At the foot of a drone's folding mast, this part hinges in a base and carries a 4 mm aluminium rod, with a 24 g receiver about 120 mm above the hinge. The hinge is a 2 mm cross pin, our datum. The base has a slot 8.1 mm wide, round at its closed front and open to the rear; its floor is 4.05 mm below the pin and its top 4 mm above. The mast stands upright against the closed end and folds 90° to the rear. A hand nut with an M8 × 1 thread, 8 mm deep, clamps down on the base's top, and must stay on when backed off four turns. A hard landing loads the mast with 0.11 N m. It is used outdoors; 300 a year.

All its working surfaces are round, so I turn it from 6061-T6 bar and drill only the cross hole afterwards.

The body is 8 mm in diameter, which fills the 8.1 mm slot and takes the M8 × 1 thread without a step. It ends 11 mm above the pin, so 7 mm stand above the base for the nut. After four turns 2 mm of full thread are still engaged, and the nut stays on.

Below the pin the stem tapers to 5 mm at a tip 3 mm down. Its corner then swings at a radius of 3.9 mm and clears the slot's 4.05 mm; a straight 8 mm end would swing at 5 mm and jam.

The rod's bore is 4.1 mm for the bond and 7.5 mm deep. The drill's point stops about 1.2 mm short of the 2.1 mm pin hole. The top edge is chamfered by 1 mm so that the nut starts easily.

CAD program (CadQuery, mm):

```python
"""Mast stem."""

import math
import cadquery as cq

PITCH = {2: 0.4, 2.5: 0.45, 3: 0.5, 8: 1}  # M8 is the fine thread
DRILL_POINT = 118
PLAY = 0.1  # added to the diameters of the rod's bore and the pin's hole
KEY_PIN_D = 2
STEM_THREAD, STEM_END, STEM_TIP, STEM_TIP_D = 8, 11, -3, 5  # the mast's stem, from its pivot
ROD_D = 4
ROD_BORE = ROD_D + PLAY
ROD_IN_STEM = 7.5


def point_of(diameter):
    return diameter / 2 / math.tan(math.radians(DRILL_POINT / 2))


stem = (
    cq.Workplane("XZ")
    .polyline([
        (0, STEM_TIP),
        (STEM_TIP_D / 2, STEM_TIP),
        (STEM_THREAD / 2, 0),
        (STEM_THREAD / 2, STEM_END - PITCH[STEM_THREAD]),
        (STEM_THREAD / 2 - PITCH[STEM_THREAD], STEM_END),
        (ROD_BORE / 2, STEM_END),
        (ROD_BORE / 2, STEM_END - ROD_IN_STEM),
        (0, STEM_END - ROD_IN_STEM - point_of(ROD_BORE)),
    ])
    .close()
    .revolve(360, (0, 0), (0, 1))
)
pin_hole = cq.Workplane("YZ").circle((KEY_PIN_D + PLAY) / 2).extrude(STEM_THREAD, both=True)

result = stem.cut(pin_hole)
```
